When an outlet's reset button is released, this pin pulls up a latch and so holds the power contacts shut. Heights are from the back of the body, in mm, with the button up: the button offers a 1.92 hole, 5.5 deep, with its mouth at 31.5; 3.5 bores guide the pin from 19.6 to 25.0 and from 12.1 to 17.6. The latch is a plate 0.6 thick with its top at 12.0, and its keyhole is 3.8 wide at one end and 2.0 at the other. The pin must land on the plate after 0.9 of travel, pass it when the plate slides aside, and be caught under it after 2.3 of the 2.9 stroke. It is pulled with 10 N and pushed with up to 25 N. Two million are needed a year.

Landing after 0.9 mm puts the pin's lower end at 12.9, and being caught after 2.3 makes its head 0.8 mm thick. The rest follows from the keyhole.

The head and shank are 3.2 mm across: they pass the wide end with 0.3 mm all round and run in the bores with 0.15. The neck is 1.8 mm, so the narrow end closes round it and catches the head by 0.6 mm on each side. At 25 N the neck sees 25 / 2.54 = 10 MPa, so plain steel will do.

The neck is 2.0 mm long. At the end of the stroke the shank's shoulder is then still 0.8 mm above the plate, which can slide back freely.

A stud of 2.0 x 5.2 mm presses into the button up to a shoulder that carries the finger's push. I form the pin from cold-heading steel, turn the groove and nickel-plate it. Both ends are chamfered 0.2 mm.

The part in CadQuery (millimetres):

```python
"""Reset pin. The latch catches in its groove; its shank runs in two bores, so it can't follow the latch.

Drawn upright with its lower end at zero; PIN_Z, STUD_Z and PIN_TOP are heights from the back of the body.
"""

import cadquery as cq

PIN_D, PIN_Z, PIN_HEAD, PIN_GROOVE, NECK_D = 3.2, 12.9, 0.8, 2, 1.8
STUD_D, STUD_Z, PIN_TOP = 2, 31.5, 36.7  # the pin's end in the button

pin = (
    cq.Workplane("XY")
    .circle(PIN_D / 2)
    .extrude(PIN_HEAD)
    .faces(">Z")
    .workplane()
    .circle(NECK_D / 2)
    .extrude(PIN_GROOVE)
    .faces(">Z")
    .workplane()
    .circle(PIN_D / 2)
    .extrude(STUD_Z - PIN_Z - PIN_HEAD - PIN_GROOVE)
    .faces(">Z")
    .workplane()
    .circle(STUD_D / 2)
    .extrude(PIN_TOP - STUD_Z)
    .faces("<Z or >Z")
    .edges()
    .chamfer(0.2)
)

result = pin
```
